A small gauge for high-purity nitrogen, argon, ammonia and silane needs a part that seals the front of its bellows, 78.5 mm² in effective area, and takes the push, up to 20.4 N at 0.26 MPa, partly borne by a flat range spring with a 7.6 mm hub. Measured back from the hub's rear face at rest, the bellows' neck, 8 mm inside and 0.05 mm thick, ends at 0.9 mm; an M5 x 0.5 seat, which clamps the spring and must not twist the bellows, reaches 4.8 mm; a 0.47 mm spindle on the axis, which turns in place, ends at 5.9 mm; and the gland's floor, 8 mm across with a 4.6 mm gas bore, lies at 9.8 mm. The part travels 1.3 mm forward and must meet that floor after 0.75 mm backward, at -10 to 60 °C; trapped gas, 0.86 cm³ at rest with the bellows empty, may never exceed 0.8 cm³, and 3,000 are needed a year.

Everything the gas touches here is one piece of 316L, turned from bar and electropolished, so the only joint in the gas is the weld to the bellows. That weld is on a lip 8.6 mm across and only 0.3 mm thick, which puts little metal beside the 0.05 mm neck.

An empty bellows would hold 0.86 + 78.5 x 1.3 / 1000 = 0.96 cm³ at the forward stop. The 6.4 mm body therefore reaches back inside it and fills 32.2 x 8.15 = 262 mm³, which leaves 0.70 cm³. Its length of 9.05 mm also sets the vacuum stop: 9.8 - 9.05 = 0.75 mm.

The body is hollow from the front, because the seat and spindle need the room. At the forward stop the spindle reaches 5.9 + 1.3 = 7.2 mm in, so the bore is 7.6 mm deep. The thread runs 5.5 mm, past the seat's end. Two flats, 7 mm apart on the front boss, hold the cup while the seat is tightened.

The model, in build123d:

```python
"""Closing cup. Its z runs forward from its rear end, so the spring hub's rear face lies at CUP_H, 9.05 mm."""

from build123d import *

P_LOW = -0.1
P_HIGH = 0.2
SWEEP = 270
LEAD, OVERRUN = 2.2, 0.2  # helix's lead; stroke from each end of the scale to its stop
TURN_LOW = SWEEP * P_LOW / (P_HIGH - P_LOW)
TURN_HIGH = TURN_LOW + SWEEP
RISE = LEAD / 360  # mm of stroke a degree
STROKE_BACK, STROKE_OUT = TURN_LOW * RISE - OVERRUN, TURN_HIGH * RISE + OVERRUN
EDGE = 0.2
DEPTH = 19
LIP_T = 0.5
SEAL_GAP = 1.2
WINDOW_T = 1
SPACER_H = 1.4
DIAL_T = 0.8
TUBE_D = 8.6
BELLOWS_L = 8.6
WELD_LIP_H = 0.3
CUP_D, CUP_DEPTH, CUP_THREAD_L, BOSS_D, BOSS_H, BOSS_AF = 6.4, 7.6, 5.5, 7.6, 0.6, 7
LEAF_T = 0.6
ROOF_T = 1.3
ROOM_H = 1
SEAT_D = 5
SEAT_PITCH = 0.5
SEAT_L = 6
FLANGE_T = 0.45
FLANGE_STEP = 0.15
Z_WINDOW = DEPTH - LIP_T - SEAL_GAP - WINDOW_T
Z_FACE = Z_WINDOW - SPACER_H
Z_DIAL = Z_FACE - DIAL_T
Z_FRAME = Z_DIAL - ROOF_T - ROOM_H
Z_SEAT = Z_FRAME - STROKE_OUT - SEAT_L
Z_BOSS = Z_SEAT + SEAT_L - FLANGE_T - FLANGE_STEP - LEAF_T
Z_BELLOWS = Z_BOSS - BOSS_H - WELD_LIP_H - BELLOWS_L
Z_FLOOR = Z_BELLOWS - WELD_LIP_H
Z_CUP = Z_FLOOR - STROKE_BACK
CUP_H = Z_BOSS - Z_CUP
UP = (Align.CENTER, Align.CENTER, Align.MIN)


def rod(d, z0, z1, mode=Mode.ADD):
    with Locations((0, 0, z0)):
        Cylinder(d / 2, z1 - z0, align=UP, mode=mode)


def bore(d, z0, z1):
    rod(d, z0, z1, Mode.SUBTRACT)


def flats(across, z0, z1):
    with Locations((0, across, z0), (0, -across, z0)):
        Box(across, across, z1 - z0, align=UP, mode=Mode.SUBTRACT)


def rims(part, *places):
    """The round edges at these (diameter, height)."""
    return [e for e in part.edges().filter_by(GeomType.CIRCLE) for d, z in places if abs(2 * e.radius - d) + abs(e.arc_center.Z - z) < 1e-4]


lip = CUP_H - BOSS_H
with BuildPart() as cup:
    rod(CUP_D, 0, CUP_H)  # keeps the dead volume small; its end is the vacuum stop
    chamfer(rims(cup, (CUP_D, 0)), 2 * EDGE)
    rod(TUBE_D, lip - WELD_LIP_H, lip)  # no wider than the weld, so no crevice is left
    rod(BOSS_D, lip, CUP_H)
    flats(BOSS_AF, lip, CUP_H)  # held while the seat is tightened, so that the bellows isn't twisted
    bore(SEAT_D - SEAT_PITCH, CUP_H - CUP_DEPTH, CUP_H)
    bore(SEAT_D, CUP_H - CUP_THREAD_L, CUP_H)

result = cup.part
```
